Relays, meters and terminals of a switchgear panel sit above its 12 kV breaker bay and must be screened from it by earthed metal. This part closes their space below, behind and above; the panel's sides and a door close the rest. Datum: middle of the panel's front face, at foundation level; x right, y back, z up.

Requirements:
- Breaker bay below z 1,590, and behind y 380 up to its roof at z 1,905; hood on top at z 2,210, with M6 screws at x ±300, y 363.
- Sides at x ±397.5, with 6.2 mm holes (y, z): right (112, 1,612), (357, 2,062); left (88, 1,612), (357, 2,038). Front posts beyond x ±335, to y 25.
- Panels stand side by side: rivet heads of the next one, 10.5 mm across, come 1.1 mm in through each side, at the places listed for the opposite side. At the ends of the row, M6 cover screws come in at (357, 2,150).
- Terminal rail with 1 kg of devices on the back: M5 screws at x ±250, z 1,800.
- Through the floor: socket, cutout 110 × 44 at (200, 130); wire duct 32 × 80 at (−365, 170).
- Wiring is tied along back and floor.
- 1,000 a year, indoors.

Floor, back and top are one sheet with its bends running across the panel, so the only joints to the 12 kV bay are at the sides. There, flanges 40 mm deep on floor and back lie against the side sheets and take the rivets.

The front edges turn down, 35 mm at the floor and 30 mm at the top, and stiffen the door opening. Both are notched round the posts. The posts are open channels, so each notch in the floor, left bare, would open a hole of about 60 × 31 mm to the 12 kV bay, and a hand's fingers would pass it. The floor therefore has 4.1 mm holes behind the notches, at x ±350 and ±380, y 47: once the box stands in the panel, a galvanised plate of 53 × 56 × 2.5 mm is blind-riveted over each notch, from x 338.5 to 391.5 and y 3.5 to 59.5, and leaves no gap over 6 mm.

Galvanised steel of 2.5 mm is punched and folded; it stays unpainted, so riveted joints touch metal to metal. Screw holes are drawn into 1.5 mm collars. The 4 mm of thread gives an M6 four turns and an M5 five, without loose nuts behind the back.

Nine small bridges are pressed out of back and floor, and cable ties pass under them. The duct's opening has 0.5 mm to spare.

The model, in CadQuery:

```python
"""Instrument box."""

from math import radians, tan
import cadquery as cq

FRAME_T = 2.5
COLLAR = 1.5
TIE_BRIDGE = (30, 6, 5)
WIDTH = 800
HALF = WIDTH / 2
INNER = HALF - FRAME_T
WEB = INNER - 2 * FRAME_T  # cross sheets are flat up to here
POST_X, POST_LIP = 335, 30
FLANGE = 40
LV_FLOOR_Z, LV_TOP_Z, LV_DEPTH = 1590, 2210, 380
HOOD_SCREWS = [(-300, 363), (300, 363)]
STAGGER = 12
RIVETS = {"box": [(100, 1612, "y"), (357, 2050, "z")]}
END_SCREWS_FRONT = [(357, 2150)]
PLATE_RIVETS = [(x, 47) for x in (-380, -350, 350, 380)]  # for the plates that cover the floor's notches
CUTOUT = {"socket": (110, 44)}
LV_RAIL_Z = 1800
LV_RAIL_SCREWS = (-250, 250)
SOCKET_AT = (200, 130)
DUCT_X = -365
DUCT_Y = 170
DUCT_MOUTH = (32, 80)
RISER_X = -300  # behind the instrument door
TIES = {"box back": {"x": [(x, z) for x in (-290, -115, 110) for z in (1700, 1900)]},
        "box floor": {"x": [(-250, 250), (50, 250)], "y": [(RISER_X, 70)]}}
X = (1, 0, 0)
Y = (0, 1, 0)
Z = (0, 0, 1)


def bridge(side, t):
    """The outside (1) or the underside (-1) of a tie bridge."""
    length, width, height = TIE_BRIDGE
    half = (length + side * t * tan(radians(22.5))) / 2
    return (
        cq.Workplane("XZ")
        .polyline([(-half, 0), (half, 0), (half - height, height), (height - half, height)])
        .close()
        .extrude(width / 2, both=True)
    )


def tie_bridges(sheet, points, along, way, t=FRAME_T):
    """Tie bridges that rise from the sheet at those points; the hollow behind each is one thickness lower."""
    outside = bridge(1, t).val()
    hollow = bridge(-1, t).translate((0, 0, -t)).val()
    for point in points:
        place = cq.Plane(origin=point, xDir=along, normal=way).location
        sheet = sheet.union(cq.Workplane(obj=outside.moved(place)))
        sheet = sheet.cut(cq.Workplane(obj=hollow.moved(place)))
    return sheet


def rivet_points(sheets, side):
    """Rivets of those sheets in the right (1) or left (-1) side."""
    return [(y + side * STAGGER * (way == "y"), z + side * STAGGER * (way == "z")) for sheet in sheets for y, z, way in RIVETS[sheet]]


# Floor, back and top in one folded sheet; the inside radius is one thickness
part = (
    cq.Workplane("YZ")
    .moveTo(FRAME_T, LV_FLOOR_Z - 35)
    .lineTo(FRAME_T, LV_FLOOR_Z - FRAME_T)
    .tangentArcPoint((FRAME_T, FRAME_T))
    .lineTo(LV_DEPTH - 2 * FRAME_T, LV_FLOOR_Z)
    .tangentArcPoint((2 * FRAME_T, 2 * FRAME_T))
    .lineTo(LV_DEPTH, LV_TOP_Z - 2 * FRAME_T)
    .tangentArcPoint((-2 * FRAME_T, 2 * FRAME_T))
    .lineTo(2 * FRAME_T, LV_TOP_Z)
    .tangentArcPoint((-2 * FRAME_T, -2 * FRAME_T))
    .lineTo(0, LV_TOP_Z - 30)
    .lineTo(FRAME_T, LV_TOP_Z - 30)
    .lineTo(FRAME_T, LV_TOP_Z - 2 * FRAME_T)
    .tangentArcPoint((FRAME_T, FRAME_T))
    .lineTo(LV_DEPTH - 2 * FRAME_T, LV_TOP_Z - FRAME_T)
    .tangentArcPoint((FRAME_T, -FRAME_T))
    .lineTo(LV_DEPTH - FRAME_T, LV_FLOOR_Z + 2 * FRAME_T)
    .tangentArcPoint((-FRAME_T, -FRAME_T))
    .lineTo(2 * FRAME_T, LV_FLOOR_Z + FRAME_T)
    .tangentArcPoint((-2 * FRAME_T, -2 * FRAME_T))
    .lineTo(0, LV_FLOOR_Z - 35)
    .close()
    .extrude(WEB, both=True)
)

# End flanges of the floor and of the back
floor_flange = (
    cq.Workplane("XZ", origin=(0, LV_DEPTH - 7, 0))
    .moveTo(WEB - 10, LV_FLOOR_Z)
    .lineTo(INNER - 2 * FRAME_T, LV_FLOOR_Z)
    .tangentArcPoint((2 * FRAME_T, 2 * FRAME_T))
    .lineTo(INNER, LV_FLOOR_Z + FLANGE)
    .lineTo(INNER - FRAME_T, LV_FLOOR_Z + FLANGE)
    .lineTo(INNER - FRAME_T, LV_FLOOR_Z + 2 * FRAME_T)
    .tangentArcPoint((-FRAME_T, -FRAME_T))
    .lineTo(WEB - 10, LV_FLOOR_Z + FRAME_T)
    .close()
    .extrude(LV_DEPTH - 7 - (POST_LIP + 4))
)
back_flange = (
    cq.Workplane("XY", origin=(0, 0, LV_FLOOR_Z + FLANGE + 2))
    .moveTo(INNER, LV_DEPTH - FLANGE)
    .lineTo(INNER, LV_DEPTH - 2 * FRAME_T)
    .tangentArcPoint((-2 * FRAME_T, 2 * FRAME_T))
    .lineTo(WEB - 10, LV_DEPTH)
    .lineTo(WEB - 10, LV_DEPTH - FRAME_T)
    .lineTo(INNER - 2 * FRAME_T, LV_DEPTH - FRAME_T)
    .tangentArcPoint((FRAME_T, -FRAME_T))
    .lineTo(INNER - FRAME_T, LV_DEPTH - FLANGE)
    .close()
    .extrude(LV_TOP_Z - 7 - (LV_FLOOR_Z + FLANGE + 2))
)
for flange in (floor_flange, back_flange):
    part = part.union(flange).union(flange.mirror("YZ"))

# Notches that pass the front posts
notch = cq.Workplane("XY").box(
    HALF - POST_X + 0.5, POST_LIP + 5, LV_TOP_Z - LV_FLOOR_Z + 35, centered=False
).translate((POST_X - 0.5, -1, LV_FLOOR_Z - 35))
part = part.cut(notch).cut(notch.mirror("YZ"))

# Holes for the blind rivets of the cover plates, which keep fingers out of the 12 kV bay
part = part.cut(
    cq.Workplane("XY", origin=(0, 0, LV_FLOOR_Z)).pushPoints(PLATE_RIVETS).circle(4.1 / 2).extrude(FRAME_T)
)

# Rivet holes, and clearance for the rivets of the neighbour
for side in (-1, 1):
    for d, points in ((6.2, rivet_points(["box"], side)), (12.5, rivet_points(["box"], -side))):
        part = part.cut(
            cq.Workplane("YZ", origin=(side * WEB, 0, 0))
            .pushPoints(points)
            .circle(d / 2)
            .extrude(side * (HALF - WEB))
        )
part = part.cut(cq.Workplane("YZ").pushPoints(END_SCREWS_FRONT).circle(8 / 2).extrude(HALF, both=True))

# Collars drawn out of the sheet: they lengthen a thread
rail_screws = cq.Workplane("XZ", origin=(0, LV_DEPTH + COLLAR, 0)).pushPoints([(x, LV_RAIL_Z) for x in LV_RAIL_SCREWS])
part = part.union(rail_screws.circle((5 + FRAME_T) / 2).extrude(COLLAR))
part = part.cut(rail_screws.circle(5 / 2).extrude(COLLAR + FRAME_T))

hood_screws = cq.Workplane("XY", origin=(0, 0, LV_TOP_Z - FRAME_T - COLLAR)).pushPoints(HOOD_SCREWS)
part = part.union(hood_screws.circle((6 + FRAME_T) / 2).extrude(COLLAR))
part = part.cut(hood_screws.circle(6 / 2).extrude(COLLAR + FRAME_T))

# Duct mouth and socket in the floor
for size, point in (([side + 0.5 for side in DUCT_MOUTH], (DUCT_X, DUCT_Y)), (CUTOUT["socket"], SOCKET_AT)):
    part = part.cut(
        cq.Workplane("XY", origin=(0, 0, LV_FLOOR_Z)).center(*point).rect(*size).extrude(FRAME_T)
    )

# Tie bridges
part = tie_bridges(part, [(x, LV_DEPTH - FRAME_T, z) for x, z in TIES["box back"]["x"]], X, (0, -1, 0))
for run, along in (("x", X), ("y", Y)):
    part = tie_bridges(part, [(x, y, LV_FLOOR_Z + FRAME_T) for x, y in TIES["box floor"][run]], along, Z)

result = part
```
